The top of a toy ant's body has to come off by hand for new batteries, with the head left in place. Datum: over the crank axis, on the centre line, at the height of the walls' top edges. Side plates stand at ±45 mm. The front wall, 3 mm thick, spans 71 to 74 mm ahead and continues upward as a neck 64 mm wide. The rear wall spans 67 to 70 mm behind, with a central tab 16 mm wide that rises 8.5 mm. The head's lower edge hangs over the front end, 9 mm above the walls. On each side plate a screw head, 5.6 mm across, sticks 2.4 mm inward, 9 mm up and straight above the axis, so the piece must get past both. It carries no load but its own weight, and it stays indoors. 1,500 a year.

With no load and frequent removal, I let the lid simply rest on the two walls, without a fastener. It is a laser-cut sheet of 3 mm MDF with pale blue faces, 149.5 mm long and 89.6 mm wide.

Two features locate it. A 64.8 mm wide notch in the front edge fits round the neck, and a 16.4 × 3.4 mm slot drops over the rear tab. Play is 0.4 mm, and 0.8 mm across the neck, because the lid has to tilt: the back lifts off its tab first, then the front draws out through the 6 mm left under the head.

On its way it passes the two screw heads. A notch in each long edge, 11 mm long and about 3.3 mm deep, clears the 2.4 mm heads, with extra length for the tilt. The weakness is that the lid drops off when the toy is turned over.

The part in build123d (millimetres):

```python
"""Lid."""

from build123d import *

BOARD = 3
LID_PLAY = 0.4
TAB_WIDE = 16
INNER_Y = 45  # the side plates' inner faces
LID_Z = 27
FRONT_X, REAR_X = 72.5, -68.5  # middles of the walls
DECK_REAR = -75.5
NECK_ROOT = (32, LID_Z)
LID_NOTCH = (11, 3.5)  # passes the head of a guide screw
RIGHT, LEFT = SIDES = (-1, 1)

front = FRONT_X + BOARD / 2
with BuildPart() as lid:
    with BuildSketch():
        with Locations((DECK_REAR, 0)):
            Rectangle(front - DECK_REAR, 2 * INNER_Y - LID_PLAY, align=(Align.MIN, Align.CENTER))
        with Locations((front, 0)):
            Rectangle(2 * (BOARD + LID_PLAY), 2 * (NECK_ROOT[0] + LID_PLAY), mode=Mode.SUBTRACT)
        with Locations((REAR_X, 0)):
            Rectangle(BOARD + LID_PLAY, TAB_WIDE + LID_PLAY, mode=Mode.SUBTRACT)
        with Locations(*[(0, s * INNER_Y) for s in SIDES]):
            Rectangle(LID_NOTCH[0], 2 * LID_NOTCH[1], mode=Mode.SUBTRACT)
    extrude(amount=BOARD)

result = lid.part
```
